- The turning point of a live centre, pressed into the end of the work. Positions are from the housing's front face, backwards.
- Work: 60 degree centre holes, DIN 332. Cutters come close, so the point should stand well clear of the 31.5 mm face.
- Front cover: bore 16.4, with a lip seal for a 16 mm shaft.
- Ball bearing, bore 12, at 6 to 14; it takes thrust on its front face. A loose ring, bore 12.1, at 14 to 16.
- Thrust bearing, bore 10, at 16 to 25. Its front washer must rest on the loose ring.
- Housing throat 10.5 from 25 to 40.5; needle bearing for a 6 mm shaft at 41 to 49.
- 2,000 rpm, 250 N sideways at the tip, thrust up to 4,200 N.
- Annual quantity 3,000.

The needles run directly on the tail, and the cone rubs in the work whenever it slips. Both want bearing steel: 100Cr6, turned, hardened to about 60 HRC and ground.

The point is 16 mm across and stands out 19.5: a 60 degree cone 13.3 long with a 0.6 mm flat, then a plain part. The shoulder at 6 puts the thrust on the inner ring.

The bearing seats are 12.01 and 10.01, a 0.01 press. The step between them is at 15.7, 0.3 short of the washer. The washer therefore rests on the loose ring and not on the spindle. An undercut 0.2 deep lets the grinding wheel finish the 12.01 seat up to the shoulder. Its arc, of 0.6 radius, starts right at the shoulder. Set tangent to the shoulder's face instead, the arc would start 0.15 behind it and leave a ridge that wide between them.

The tail is 9.5, clearing the throat by 0.5 a side, then 6 mm from 40 to 50, 1 mm past the needles at each end. With 250 N at the tip, bending is highest at the step behind the ball bearing, about 63 N/mm².

The part in OpenSCAD (millimetres):

```openscad
// Point spindle.

$fn = 96;

BEARING_GRIP = 0.01;
EDGE = 0.5;
BREAK = 0.3;
POINT_D = 16;  // for DIN 332 centre holes
POINT_OUT = 19.5;
POINT_ANGLE = 60;
TIP_D = 0.6;
UNDERCUT_R = 0.6;  // grinding relief at the spindle's shoulder
UNDERCUT_DEPTH = 0.2;
BALL_ID = 12;
BALL_W = 8;
BACKING_T = 2;
THRUST_ID = 10;
THRUST_W = 9;
NEEDLE_ID = 6;
NEEDLE_W = 8;
NEEDLE_AT = 41;
TAIL_D = 9.5;
TAIL_CONE = 2;
TAIL_SPARE = 1;
RING_L = 6;
SEAT_END = RING_L + BALL_W;
THRUST_AT = SEAT_END + BACKING_T;
STEP_AT = THRUST_AT - BREAK;
FLOOR_AT = THRUST_AT + THRUST_W;
TAIL_AT = NEEDLE_AT - TAIL_SPARE;
TAIL_END = NEEDLE_AT + NEEDLE_W + TAIL_SPARE;
CONE_END = (POINT_D - TIP_D) / 2 / tan(POINT_ANGLE / 2) - POINT_OUT;

seat = (BALL_ID + BEARING_GRIP) / 2;
washer = (THRUST_ID + BEARING_GRIP) / 2;

// groove in the seat, from the shoulder upwards
undercut_half = acos((UNDERCUT_R - UNDERCUT_DEPTH) / UNDERCUT_R);
undercut_steps = 24;
undercut = [
    for (i = [0 : undercut_steps])
        let (a = 180 + undercut_half * (1 - 2 * i / undercut_steps))
        [seat - UNDERCUT_DEPTH + UNDERCUT_R * (1 + cos(a)),
         RING_L + UNDERCUT_R * (sin(undercut_half) + sin(a))]
];

module spindle() {
    rotate_extrude()
        polygon(concat(
            [
                [0, -POINT_OUT],
                [TIP_D / 2, -POINT_OUT],
                [POINT_D / 2, CONE_END],
                [POINT_D / 2, RING_L]
            ],
            undercut,
            [
                [seat, STEP_AT - BREAK],
                [seat - BREAK, STEP_AT],
                [washer, STEP_AT],
                [washer, FLOOR_AT - EDGE],
                [TAIL_D / 2, FLOOR_AT],
                [TAIL_D / 2, TAIL_AT - TAIL_CONE],
                [NEEDLE_ID / 2, TAIL_AT],
                [NEEDLE_ID / 2, TAIL_END - EDGE],
                [NEEDLE_ID / 2 - EDGE, TAIL_END],
                [0, TAIL_END]
            ]
        ));
}

spindle();
```
